Design the driver's head for a toy single-seater; only a helmet shows.
- It sits on one upright peg, 2.5 mm across and 4 mm long. Three crush ribs at the peg's root, 1.7 mm long, reach 1.34 mm from its axis and do the gripping. Measure everything from the peg's axis and shoulder.
- Cockpit opening in the body shell: half an ellipse, 12 mm forward and 10.5 mm to each side. The shell goes on after the helmet, and the underside of its rim lies about 2.9 mm below the shoulder. Four more such pegs hold the shell down, two 39.8 mm ahead of the helmet's axis and two 13.2 mm behind it.
- Engine cover behind: an upright face 6.4 mm behind the axis.
- A child pushes it on by hand. Once the body is on, it must not pull out, though the peg alone holds only about 9 N.
- Indoor and garden use, 100,000 a year.

One peg can't hold a part that children will tug, so the body shell has to do it. Two ears reach 12 mm to each side, past the 10.5 mm opening, and lie about 0.2 mm under its rim. With the body off, the helmet lifts away.

So the helmet stays in only as long as the shell stays on. The ears pull 37 mm behind the shell's front pegs, and its rear pair, 53 mm behind them, holds 18 N: the shell lifts at 18 × 53 / 37 = 26 N. With the helmet's own 9 N, a tug of about 35 N brings both off.

The dome is part of an ellipsoid, 9.8 mm in half width, cut flat behind to clear the engine cover. A chin guard, 20.2 mm wide at its foot, narrows upward and fills the opening with about 1 mm to spare on each side.

It is moulded in ABS, parted at the rim where the cockpit hides the line. The dome's wall is 1.5 mm, and 1 mm behind the visor. A solid chin guard would be about 3 mm thick in front, twice the dome's wall, and would sink and slow the moulding. So the guard is cored from below, to 2.1 mm above its foot, which leaves 1.5 mm in front, at its sides and on top. A boss inside takes the peg. The visor is sunk 0.5 mm under a brow, which a straight pull can't release, so one slide comes in from the front. The visor band opens slightly forward to let it out.

The part in build123d (millimetres):

```python
"""Helmet. The origin is at its foot, on the peg's axis and 4.5 mm below the peg's shoulder; z is up and the visor faces -x.
Constants that end in _X or _Z, and VISOR_END, are places in the whole car."""

import functools
import math
from build123d import *

WALL = 1.2
DRAFT = 1.5
SLOPE = math.tan(math.radians(DRAFT))
PEG_D = 2.5
LAND = 2.9
PEG_PLAY = 0.1
SOCKET_D, SOCKET_DEPTH = 4.8, 4.6
HUMP_X = 61.2
HELMET_X, HELMET_Z = 54.8, 26
HELMET_RADII = (10.4, 9.8, 11.7)
CHIN_GUARD = [(0, 11.6, 10.1), (3.6, 11, 9.2)]  # height, half length, half width
CHIN_CORE = [(-1, 10.3, 8.8), (2.1, 9.7, 8.1)]  # the room inside it, given likewise; it leaves a wall of 1.5 mm
VISOR_Z, VISOR_END, VISOR_DEPTH = (29.9, 34), 53.5, 0.5
HELMET_PEG_Z = 30.5
HELMET_EARS = (-2.8, 12, 1.4)  # x, reach and height; they lie under the cockpit's rim


def polygon(points):
    return Face(Wire.make_polygon(points))


def across(side_view, y0=-40, y1=40):
    """A face drawn in x and z, carried from y0 to y1."""
    return Solid.extrude(Plane.XZ.offset(-y0) * side_view, (0, y1 - y0, 0))


def stacked(levels):
    """A ruled solid through faces in plan, given as (z, face)."""
    return Solid.make_loft([Pos(0, 0, z) * face.outer_wire() for z, face in levels], ruled=True)


def cone(at, d, z0, z1, angle=DRAFT):
    """A round boss, d across at z0, that narrows toward z1."""
    tip = d / 2 - abs(z1 - z0) * math.tan(math.radians(angle))
    plane = Plane((*at, z0), z_dir=(0, 0, z1 - z0))
    return Solid.make_cone(d / 2, tip, abs(z1 - z0), plane) if angle else Solid.make_cylinder(d / 2, abs(z1 - z0), plane)


def turned(profile):
    """A solid of revolution about z from (r, z) corners."""
    return Solid.revolve(Plane.XZ * polygon(profile), 360, Axis.Z)


def peg_hole(d=PEG_D, depth=SOCKET_DEPTH):
    """The hole for the peg, with a chamfered mouth at z = 0, a straight land and draft beyond it."""
    r = (d + PEG_PLAY) / 2
    return turned([(0, -1), (r + 0.25, -1), (r + 0.25, 0), (r, 0.3), (r, LAND), (r - (depth - LAND) * SLOPE, depth), (0, depth)])


def block(x0, x1, y0, y1, z0, z1, angle=0):
    """A box that narrows from z0 toward z1 by the angle."""
    plan = Pos((x0 + x1) / 2, (y0 + y1) / 2) * Face.make_rect(x1 - x0, y1 - y0)
    shrink = 2 * abs(z1 - z0) * math.tan(math.radians(angle))
    return stacked([(z0, plan), (z1, Pos(plan.center()) * Face.make_rect(x1 - x0 - shrink, y1 - y0 - shrink))])


def helmet_dome(wall=0.0):
    """The part above the foot of an ellipsoid centred 1.5 mm below the origin, cut off behind where it meets the engine cover."""
    a, b, c = (r - wall for r in HELMET_RADII)
    back, sunk = HUMP_X - HELMET_X - 0.4 - wall, 1.5
    ball = Solid.make_sphere(1).rotate(Axis.Y, 90)
    egg = ball.transform_geometry(Matrix([[a, 0, 0, 0], [0, b, 0, 0], [0, 0, c + sunk, -sunk], [0, 0, 0, 1]]))
    low = -0.5 * bool(wall)
    return egg & across(polygon([(-15, low), (back + 0.2, low), (back - 0.1, 15), (-15, 15)]))


def visor_band():
    """All that lies ahead of the visor's back edge, between brow and chin guard. It opens a little toward the front."""
    end, (low, high) = VISOR_END - HELMET_X, (z - HELMET_Z for z in VISOR_Z)
    side = polygon([(-30, low - 0.4), (end - 1, low), (end, high), (-30, high + 0.4)])
    return across(side.fillet_2d(0.5, side.vertices().sort_by(Axis.X)[-2:]))


@functools.cache
def helmet_skin():
    with BuildPart() as visor:
        add(visor_band())
        add(helmet_dome(VISOR_DEPTH), mode=Mode.SUBTRACT)
    with BuildPart() as skin:
        add(helmet_dome())
        guard = stacked([(z, Face(Wire([Edge.make_ellipse(a, b)]))) for z, a, b in CHIN_GUARD])
        add(guard & across(polygon([(-15, 0), (0, 0), (-0.1, 5), (-15, 5)])))
        add(visor.part, mode=Mode.SUBTRACT)
        x, reach, height = HELMET_EARS
        add(block(x - 2, x + 2, -reach, reach, 0, height, DRAFT))
    return skin.part


@functools.cache
def helmet_hollow():
    with BuildPart() as hollow:
        add(helmet_dome(WALL + 0.3))
        core = stacked([(z, Face(Wire([Edge.make_ellipse(a, b)]))) for z, a, b in CHIN_CORE])
        add(core & across(polygon([(-15, -2), (-1, -2), (-1, 3), (-15, 3)])))  # ends 1 mm ahead of the guard's back, where the skin steps in
        add(cone((0, 0), SOCKET_D + 0.4, 12, HELMET_PEG_Z - HELMET_Z), mode=Mode.SUBTRACT)
        with Locations((0, 0, HELMET_PEG_Z - HELMET_Z)):
            add(peg_hole(depth=5.6))
    return hollow.part


with BuildPart() as helmet:
    add(helmet_skin())
    add(helmet_hollow(), mode=Mode.SUBTRACT)

result = helmet.part
```
